We need the front length of a robot's forearm, which carries the wrist and lets the cables through. Measure z from the seat on the wrist housing, along the forearm.

The housing's round rim is 86 mm across and ends at z = 1.5; keep a small gap there and stay flush with it. A sleeve 79.96 mm across stands out of the housing and ends at z = 27, with a 0.5 mm chamfer round its tip. It has six radial M3 threads, at z = 13 and 22, at 75°, 195° and 315°. The wrist must come off from outside, with nothing standing proud. Our length ends plain at z = 150.

The wrist puts in 28 N m of bending and 45 N m of twist. Indoor welding shop, spatter and dust. 200 a year.

The sleeve and the housing's rim leave only 3 mm of wall, so the first question is whether that is enough. For an 86/80 mm tube the section modulus is 15,700 mm³, and 28 N m gives 1.8 MPa. Aluminium 6061-T6 carries that easily.

It is turned, because the sleeve needs a true 80 mm seat. The seat runs from z = 2 to 27. There the bore steps down to 79.4 mm. The screws fix the tube lengthwise. A 0.5 mm lead starts it over the sleeve.

Six countersunk holes take M3 screws flush with the outside. A 7 mm sink with a 3.4 mm hole is 1.8 mm deep, so 1.2 mm of wall remains under it. Twist loads each screw with 45 / (0.04 × 6) = 188 N. The outer edges are broken by 0.3 mm.

The model, in build123d:

```python
"""Forearm tube. Six countersunk screws hold and clock it on the sleeve, so the wrist comes off from outside"""

from build123d import *

BARREL_D = 86
MOUTH_Z = 2
LEAD, EDGE_BREAK = 0.5, 0.3
SLEEVE_D = 80
SLEEVE_TOP = 27
FOREARM_SCREW_ANGLE, FOREARM_SCREW_ZS, FOREARM_SINK_D = 75, (13, 22), 7
FOREARM_BORE, FOREARM_END = 79.4, 150  # the tube runs on to the elbow
CLEAR = {2.5: 2.9, 3: 3.4, 5: 5.5, 6: 6.6}
FOREARM_SCREWS = [Rot(0, 0, FOREARM_SCREW_ANGLE + 120 * k) * Location((BARREL_D / 2, 0, z), (0, 90, 0)) for z in FOREARM_SCREW_ZS for k in range(3)]


def outline(points, plane=Plane.XZ):
    """A closed outline; a third number rounds that corner."""
    with BuildSketch(plane) as sketch:
        Polygon(*[p[:2] for p in points], align=None)
        for x, y, radius in (p for p in points if len(p) == 3):
            fillet(sketch.vertices().sort_by_distance((x, y, 0))[0], radius)
    return sketch.sketch


FOREARM_SEAT = [(SLEEVE_D / 2 + LEAD, MOUTH_Z), (SLEEVE_D / 2, MOUTH_Z + LEAD), (SLEEVE_D / 2, SLEEVE_TOP), (FOREARM_BORE / 2, SLEEVE_TOP)]
FOREARM_OUTSIDE = [(BARREL_D / 2 - EDGE_BREAK, MOUTH_Z), (BARREL_D / 2, MOUTH_Z + EDGE_BREAK)]

with BuildPart() as part:
    revolve(outline([*FOREARM_SEAT, (FOREARM_BORE / 2, FOREARM_END), (BARREL_D / 2, FOREARM_END), *FOREARM_OUTSIDE[::-1]]), Axis.Z)
    chamfer(part.edges().filter_by(GeomType.CIRCLE).group_by(Axis.Z)[-1], EDGE_BREAK)
    with Locations(*FOREARM_SCREWS):
        CounterSinkHole(CLEAR[3] / 2, FOREARM_SINK_D / 2, 5, 90)

result = part.part
```
